On the front of a laser head, a hand-turned part selects the full 6 mm beam with at least 0.5 mm clear all round, a pencil under 3 mm for alignment, or no beam; each setting holds itself and takes 0.03 to 0.3 N m to leave. It runs in a 6.5 mm bore, 10 mm long, through the PC-ABS front panel: the beam leaves 11.5 mm above the bore's axis, give or take 0.3 mm, and a ball plunger sits flush with the panel's face 17 mm below the axis, its 2.5 mm steel ball standing up to 0.8 mm proud and pushing forward with 4 to 9 N. Room is 100 mm across and 40 mm deep ahead of the panel, and 20 mm deep behind the bore, clear of the beam; 2,000 a year go into clean rooms at 0 to 40 °C and are wiped with damp cloths.

A turret with stations 90° apart needs only the one bore and no end stops. At 11.5 mm radius it has an 8 mm port, a 2 mm hole opposite, and blank wall between. Draft narrows the port to 7.9 mm, which leaves (7.9 - 6) / 2 - 0.3 = 0.65 mm, or about 0.5 mm with the hub tilted in its play, to be tested.

It is injection moulded in black acetal, which slides dry on the panel and the ball. An inner ring carries three V notches, 0.6 mm deep with 35° flanks. Turning takes 4 to 9 N × tan 35° × 17 mm = 0.05 to 0.11 N m before friction. A 2 mm rim, 2 mm clear of this ring, makes it 43.4 mm across; 24 flutes give grip.

Draft would taper the hub by 0.17 mm along the bore, more than its 0.1 mm play, so it is turned to 6.4 mm. The turned length is 10.2 mm, so the retaining screw and washer tighten on the hub without clamping the panel.

CAD program (build123d, mm):

```python
"""Shutter turret, set open. Its axis is z, pointing forward, and y is up; z = 0 is the rim's rear face, TURRET_GAP ahead of the panel's face.
BEAM_Z and TURRET_Z are heights over the head's mounting plane."""

import math
from build123d import *

BEAM_Z = 79.5
WALL = 2
DRAFT = 1
TURRET_Z, TURRET_D, TURRET_H, TURRET_GAP = 68, 43.4, 10.5, 0.2
PORT_D, ALIGN_D, BEARING_D, BEARING_L, HUB_PLAY, END_PLAY = 8, 2, 6.5, 10, 0.1, 0.1
HUB_L = TURRET_GAP + BEARING_L + END_PLAY
DETENT_R, NOTCH, NOTCH_FLANK = 17, 0.6, math.radians(35)
UP = (Align.CENTER, Align.CENTER, Align.MIN)
CUT = Mode.SUBTRACT


def peg(d, root, tip, draft=DRAFT, mode=Mode.ADD):
    """A drafted boss or cored hole, d across at its root."""
    radii = (d / 2, d / 2 - abs(tip - root) * math.tan(math.radians(draft)))
    with Locations((0, 0, min(root, tip))):
        Cone(*(radii if tip > root else radii[::-1]), abs(tip - root), align=UP, mode=mode)


def blend(builder, z, r=0.5):
    """Rounds the edges that the last feature left at a height."""
    fillet(builder.edges(Select.LAST).filter_by_position(Axis.Z, z - 0.01, z + 0.01), r)


def ring(outer, bore, length):
    with BuildPart() as part:
        Cylinder(outer / 2, length, align=UP)
        if bore:
            Hole(bore / 2)
    return part.part


def turret_moulding():
    roof = TURRET_H - WALL
    with BuildPart() as turret:
        peg(TURRET_D, 0, TURRET_H)
        fillet(turret.edges().group_by(Axis.Z)[-1], 1.5)
        peg(TURRET_D - 2 * WALL, 0, roof, mode=CUT)
        blend(turret, roof)
        peg(2 * DETENT_R + 1.6, roof, 0, 0.5)  # the ball's track
        blend(turret, roof)
        peg(2 * DETENT_R - 1.4, 0, roof, 0.5, CUT)
        blend(turret, roof)
        peg(BEARING_D + 0.5, roof, -HUB_L, 0.5)
        blend(turret, roof)
        peg(2.4, -HUB_L, roof, 0.5, CUT)
        with BuildSketch(Plane.XZ.offset(DETENT_R), Plane.YZ.offset(-DETENT_R), Plane.XZ.offset(-DETENT_R)):  # open, shut, aligning
            Polygon((-NOTCH / math.tan(NOTCH_FLANK), 0), (NOTCH / math.tan(NOTCH_FLANK), 0), (0, NOTCH), align=None)
        extrude(amount=1.5, both=True, mode=CUT)
        with PolarLocations(TURRET_D / 2 + 1.4, 24, 7.5):  # finger flutes
            peg(4, TURRET_H, 0, mode=CUT)
        for side, d in ((1, PORT_D), (-1, ALIGN_D)):
            with Locations((0, side * (BEAM_Z - TURRET_Z))):
                peg(d, TURRET_H, roof, mode=CUT)
    return turret.part


with BuildPart() as turret:
    add(turret_moulding())
    with Locations((0, 0, -HUB_L)):  # the hub is turned to fit
        add(ring(2 * BEARING_D, BEARING_D - HUB_PLAY, HUB_L - END_PLAY), mode=CUT)

result = turret.part
```
